A benchtop pipetting machine stands on this part, which ties its pedestal to its column and is what people lift it by (24 kg). Measure from the point on its top face under the nozzle field, x to the right and y to the rear, in mm. The pedestal has M5 threads at (±64, ±30) and dowel holes of 6 at (±64, 0); an apron has M5 threads at (±70, -60). The column's side ribs start at y = 76.5; its M5 threads are at (±91.5, 96), (±91.5, 166) and (±35, 131), its dowel holes of 6 at (±70, 131). Loading tips presses the pedestal down at y = 0 with 1,900 N and pulls the column up equally. The housing above is 196 wide, and a deck slides 60 above the top face. Four rubber feet, 30 across with M5 screws, and an M4 earth lead attach here. Seeping liquid must drain. 300 a year.

The hard case is bending between pedestal and column. At y = 76.5 the moment is 1,900 x 76.5 = 145,000 N mm. A 12 mm plate with 216 mm between its hand slots sees 28 MPa there; at 6 mm it would see four times that and flex eight times as much.

The plate is 296 x 260 mm, so the slots at x = ±120 lie outside the housing, where a hand can reach them. Each is 24 x 134 mm and leaves a 16 mm strip outside. With 120 N in the middle of that strip the stress is about 11 MPa. Square edges would dig into a hand that carries 12 kg, so the slots and the plate's whole outline have 1 mm chamfers, above and below.

It is milled from aluminium 6061 and anodised. That coat insulates, so the M4 earth thread at (-70, 172) and a spot 10 mm across round it are masked and stay bare. Twelve M5 screws enter from below, their heads sunk 5.5 mm so that the underside stays flat. Four dowel holes are 0.02 mm under size for a press fit. The feet stand near the corners, at x = ±126, for stability. Three 8 mm drains lie on the centre line.

The part in build123d (millimetres):

```python
"""Base. z = 0 is its underside; the brief's datum, on the top face, is at z = 12."""

from build123d import *

def grid(us, vs):
    return [(u, v) for u in us for v in vs]


def pair(a, middle=0):
    return middle - a, middle + a


PITCH = {3: 0.5, 4: 0.7, 5: 0.8, 6: 1}
CLEAR = {3: 3.4, 4: 4.5, 5: 5.5, 6: 6.6}
HEAD_ROOM = {3: 6, 4: 8, 5: 10}
PIN_FIT = 0.02
SHEET = 1.5
DOWEL_D = 6
BASE_L, BASE_W, BASE_T, BASE_R, BASE_Y = 296, 260, 12, 20, 60
FEET = grid(pair(126), pair(106, BASE_Y))
GRIP_X, GRIP_W, GRIP_L, GRIP_R = 120, 24, 134, 6.5
GRIP_CHAMFER = 1  # round the slots and the outline, so that no edge digs into a hand
M5_SINK = 5.5
DRAIN_D, DRAINS = 8, grid([0], (-40, 60, 100))  # for liquid that seeps in from above
BODY_W = 196
PEDESTAL_L = 140
LEG_T = 12
LEGS = pair((PEDESTAL_L - LEG_T) / 2)
LEG_SCREWS, LEG_DOWELS = grid(LEGS, pair(30)), grid(LEGS, [0])
APRON_Y = -60
APRON_SCREWS = grid(pair(70), [APRON_Y])
COLUMN_Y = 75
REAR_Y = 187
INNER_W = BODY_W - 2 * SHEET
FRAME_Y = (COLUMN_Y + REAR_Y) / 2
RIB_T = 10
RIB_X = (INNER_W - RIB_T) / 2
RIB_FEET, UPRIGHT_FEET = grid(pair(RIB_X), pair(35, FRAME_Y)), grid(pair(35), [FRAME_Y])
UPRIGHT_DOWELS = grid(pair(70), [FRAME_Y])
EARTH_X = -70
BASE_EARTH = (EARTH_X, 172)
DOWN = (Align.CENTER, Align.CENTER, Align.MAX)


def on(way, level, points):
    """Places on a face that looks along way, at that level; points hold the two other coordinates."""
    k = "XYZ".index(way[1])
    normal = [float(way[0] + "1") * (n == k) for n in range(3)]
    return [Plane((*p[:k], level, *p[k:]), z_dir=normal).location for p in points]


def drill(places, d, depth):
    with Locations(*places):
        Cylinder(d / 2, depth, align=DOWN, mode=Mode.SUBTRACT)


def tap(places, m, depth):
    drill(places, m, depth)
    drill(places, m - PITCH[m], depth + 3 * PITCH[m])


def counterbore(places, m, sink, depth):
    drill(places, CLEAR[m], depth)
    drill(places, HEAD_ROOM[m], sink)


with BuildPart() as base:
    with BuildSketch():
        with Locations((0, BASE_Y)):
            RectangleRounded(BASE_L, BASE_W, BASE_R)
            with GridLocations(2 * GRIP_X, 1, 2, 1):
                RectangleRounded(GRIP_W, GRIP_L, GRIP_R, mode=Mode.SUBTRACT)
    extrude(amount=BASE_T)
    rims = base.edges().group_by(Axis.Z)
    chamfer(rims[0] + rims[-1], GRIP_CHAMFER)
    counterbore(on("-Z", 0, LEG_SCREWS + APRON_SCREWS + RIB_FEET + UPRIGHT_FEET), 5, M5_SINK, BASE_T)
    tap(on("-Z", 0, FEET), 5, 7.5)
    drill(on("-Z", 0, LEG_DOWELS + UPRIGHT_DOWELS), DOWEL_D - PIN_FIT, BASE_T)
    drill(on("-Z", 0, DRAINS), DRAIN_D, BASE_T)
    tap(on("+Z", BASE_T, [BASE_EARTH]), 4, 8.3)

result = base.part
```
